A pair of ball bearings at the foot of a lift's ball screw sits in a block and must be held down by its outer rings. That is this part's job.

- Outer rings: 28 across; they stand 0.1 to 0.3 mm above the block's flat top.
- Inner rings, 17 across, and the screw, 16 across, turn in the middle and must stay free.
- The block has four M4 threads, 9 deep, at ±13.5 by ±13.5 mm from the screw's axis.
- Behind the axis, a frame channel 58 mm wide ends 22 mm away.
- The lift can pull the bearings up against this part with 1,000 N.
- Yearly need: 200. Clean room, inside a closed column.

With 1,000 N over four screws, each M4 has 250 N to hold, so a small plate is enough. It is 38 mm square with 5 mm corners, which puts 5.5 mm of metal outside each screw's centre and stops 3 mm short of the channel's floor.

The 24 mm hole lets the plate bear on the outer 2 mm of the rings and keeps it 3.5 mm clear of the inner ones. There is no spigot: the flat underside bridges the 0.1 to 0.3 mm gap to the block, so tightening the screws always clamps the rings.

It is milled from 6061 plate to 4 mm. Both faces are machined, because a plate that isn't flat would tilt the bearings. The holes are 4.5 mm; nothing needs to be centred by them.

The model, in OpenSCAD:

```openscad
// Bearing cap.

$fn = 96;

CLEAR = 4.5;    // clearance hole of an M4 screw
CAP_SIDE = 38;
CAP_R = 5;
CAP_BORE = 24;
CAP_SCREWS = grid(13.5, 13.5);
CAP_T = 4;
eps = 0.01;

// The four corners (+-x, +-y) about a centre.
function grid(x, y, centre = [0, 0]) =
    [for (i = [-1, 1], j = [-1, 1]) centre + [i * x, j * y]];

module rounded_square(side, r) {
    offset(r) square(side - 2 * r, center = true);
}

module drill(d, depth, places) {
    for (p = places)
        translate([p[0], p[1], -eps]) cylinder(d = d, h = depth + 2 * eps);
}

difference() {
    linear_extrude(CAP_T) rounded_square(CAP_SIDE, CAP_R);
    drill(CAP_BORE, CAP_T, [[0, 0]]);
    drill(CLEAR, CAP_T, CAP_SCREWS);
}
```
